This part turns the weight of a suitcase into strain for a gauge. A hook hangs on it by a nut with a ball face of 4.5 mm radius; its M4 thread comes up through the beam from below and runs on 1.2 mm under the nut. The stem below that is 3.6 mm thick and must be free to swivel and lean slightly, with any harder side pull taken here. The other end is held on a steel plate by two M4 screws from below, 20.5 and 31.5 mm from the hook's axis. The load is 490 N, with 588 N now and then. A full-bridge foil gauge, 9 x 7 mm, is bonded on top under a coat of 11 x 9 mm, and should give 1 to 2 mV/V at 490 N wherever the nut settles. Room along the axis is -7 to 37 mm, with 15 mm of width and 13 mm above the plate. 300,000 a year are required.

Because the nut may settle a little off centre, the beam should respond to force and not to leverage. Two 4.2 mm bores, 6 mm apart and joined by a slot, make it a parallelogram with four webs 2.65 mm thick.

Each pair of webs shares the load: 245 x 3 / 11.7 = 63 MPa in bending, plus 27 MPa from the hook's 10 mm lever. That is 90 MPa, a third of the yield of 6061-T6, and gives about 1.5 mV/V. The beam is sawn from 10 mm square bar, milled, drilled and tapped.

A 90 degree seat, 7.3 mm wide, centres the ball. The 4.3 mm hole under it lets the M4 thread through with 0.15 mm all round and leaves 0.35 mm round the stem, then backs it against side pull. The heel, from 17 mm on, stands 0.5 mm lower than the rest, so the free end can sink without touching the plate.

The model, in FreeCAD:

```python
"""Load beam. A parallelogram with four webs of 2.65: 90 MPa under the gauges and about 1.5 mV/V at 50 kg."""

import FreeCAD as App
import Part
from FreeCAD import Vector

BEAM_X, BEAM_W, BEAM_H, SEAT_X, RELIEF = (-4.5, 35.5), 10, 10, 17, 0.5
BORES_X, BORE_D, SLOT_W, BEAM_SCREWS_X, THREAD_D = (7, 13), 4.2, 3, (20.5, 31.5), 4  # M4
SOCKET_D, SOCKET_HOLE_D = 7.3, 4.3  # a seat of 90 degrees, over a close hole that backs the hook's stem
BORE_Z = (BEAM_H + RELIEF) / 2

outline = [(BEAM_X[0], RELIEF), (SEAT_X, RELIEF), (SEAT_X, 0), (BEAM_X[1], 0), (BEAM_X[1], BEAM_H), (BEAM_X[0], BEAM_H)]
profile = Part.makePolygon([Vector(x, -BEAM_W / 2, z) for x, z in outline + outline[:1]])
beam = Part.Face(profile).extrude(Vector(0, BEAM_W, 0))

cuts = [Part.makeCylinder(BORE_D / 2, BEAM_W, Vector(x, -BEAM_W / 2, BORE_Z), Vector(0, 1, 0)) for x in BORES_X]
cuts.append(
    Part.makeBox(BORES_X[1] - BORES_X[0], BEAM_W, SLOT_W, Vector(BORES_X[0], -BEAM_W / 2, BORE_Z - SLOT_W / 2))
)
cuts += [Part.makeCylinder(THREAD_D / 2, BEAM_H, Vector(x, 0, 0)) for x in BEAM_SCREWS_X]

# seat of the hook's nut
cuts.append(Part.makeCylinder(SOCKET_HOLE_D / 2, BEAM_H))
cuts.append(Part.makeCone(0, SOCKET_D / 2, SOCKET_D / 2, Vector(0, 0, BEAM_H - SOCKET_D / 2)))

for tool in cuts:
    beam = beam.cut(tool)

result = beam.removeSplitter()
Part.show(result)
```
